A finger presses this part to work a tactile switch under the cover of a toy. Measured from the circuit board's top face, the switch's plunger is 2 mm across, tops out at 2.5 mm, and needs 1.6 N over 0.2 mm. The switch body is 3.2 x 4.2 mm and 1.8 mm high. The cover goes on afterwards from above. It has a 9.0 mm square opening with 2.7 mm corners, centred on the switch, with a 0.3 mm chamfer round its inner edge; the cover's inner face is at 4.4 mm and its outer face at 5.8 mm. The part must stand square on the switch until the cover is on, and must not come out afterwards. Yearly need: 200,000.

Two things matter here: the button must stand by itself during assembly, and the cover must trap it without pressing it onto the switch.

It is injection moulded in PP as a hollow 8.6 mm square with a 0.7 mm shell, which leaves 0.2 mm round it in the cover. A flange 0.8 mm wide runs round its foot and is wider than the opening, so the button can't be pulled out. The flange's top is at 3.95 mm, 0.45 mm under the cover, so the cover doesn't press it onto the switch.

Three ribs inside rest on the plunger at 2.5 mm. Their legs run 1.6 mm further down and straddle the switch body with 0.15 mm of play on each side, which keeps the button square. The legs end 0.9 mm above the board, so a full press never reaches it. The top stands at 5.9 mm, 0.1 mm proud of the cover, where a finger can feel it.

CAD program (CadQuery, mm):

```python
"""Power button. Heights are the whole toy's: the circuit board's top face lies at z = 28.9."""

import math
import cadquery as cq

WALL = 0.7  # thickness of the ribs
SHELL = 0.7  # cap and button
LEAN = math.tan(math.radians(0.7))  # draft
PLAY = 0.1  # here the ribs run so far into the shell
CAP_TOP = 34  # the cover's top; a rim round the opening stands 0.7 higher
BEZEL_BLEND = 0.5
BUTTON, BUTTON_R, BUTTON_TOP = 8.6, 2.5, 34.8
BUTTON_FLANGE = 0.8
BUTTON_FLOAT = 0.45
BUTTON_RIB_X, BUTTON_LEG_L, BUTTON_LEG_PLAY = 1, 1.6, 0.15
BOARD_T = 0.8
BOARD_Z = 28.1
BOARD_TOP = BOARD_Z + BOARD_T
SWITCH_SIZE = (3.2, 4.2, 1.8)
SWITCH_H = 2.5


def outline(z, grow):
    """The button's rounded square at height z, offset by grow."""
    size = BUTTON + 2 * grow
    sketch = cq.Sketch().rect(size, size).vertices().fillet(BUTTON_R + grow).reset()
    return sketch.moved(cq.Location(cq.Vector(0, 0, z)))


def drafted(z0, z1, grow=0.0):
    """A block that draws in from z0 toward z1."""
    return (
        cq.Workplane("XY")
        .placeSketch(outline(z0, grow), outline(z1, grow - LEAN * abs(z1 - z0)))
        .loft(ruled=True)
    )


flange_top = CAP_TOP - SHELL - BUTTON_FLOAT
button = (
    drafted(flange_top, BUTTON_TOP)
    .faces(">Z")
    .edges()
    .fillet(BEZEL_BLEND)
    .union(drafted(flange_top - SHELL, flange_top, BUTTON_FLANGE))
    .cut(drafted(flange_top - SHELL, BUTTON_TOP - SHELL, -SHELL))
)

# three ribs rest on the switch's plunger; their legs straddle its body, and hold the button square until the cap is on
ceiling, rest, outer = BUTTON_TOP - SHELL + PLAY, BOARD_TOP + SWITCH_H, BUTTON / 2 - SHELL + PLAY
ribs = [("XZ", 0, SWITCH_SIZE[0]), *[("YZ", side * BUTTON_RIB_X, SWITCH_SIZE[1]) for side in (1, -1)]]
for plane, offset, across in ribs:
    inner, tip = across / 2 + BUTTON_LEG_PLAY, rest - BUTTON_LEG_L
    edge = [
        (outer, ceiling),
        (outer, flange_top - SHELL),
        (inner + 0.8, tip),
        (inner + 0.3, tip),
        (inner, tip + 0.4),
        (inner, rest),
    ]
    rib = (
        cq.Workplane(plane)
        .workplane(offset=offset)
        .polyline(edge + [(-u, z) for u, z in edge[::-1]])
        .close()
        .extrude(WALL / 2, both=True)
    )
    button = button.union(rib)

result = button
```
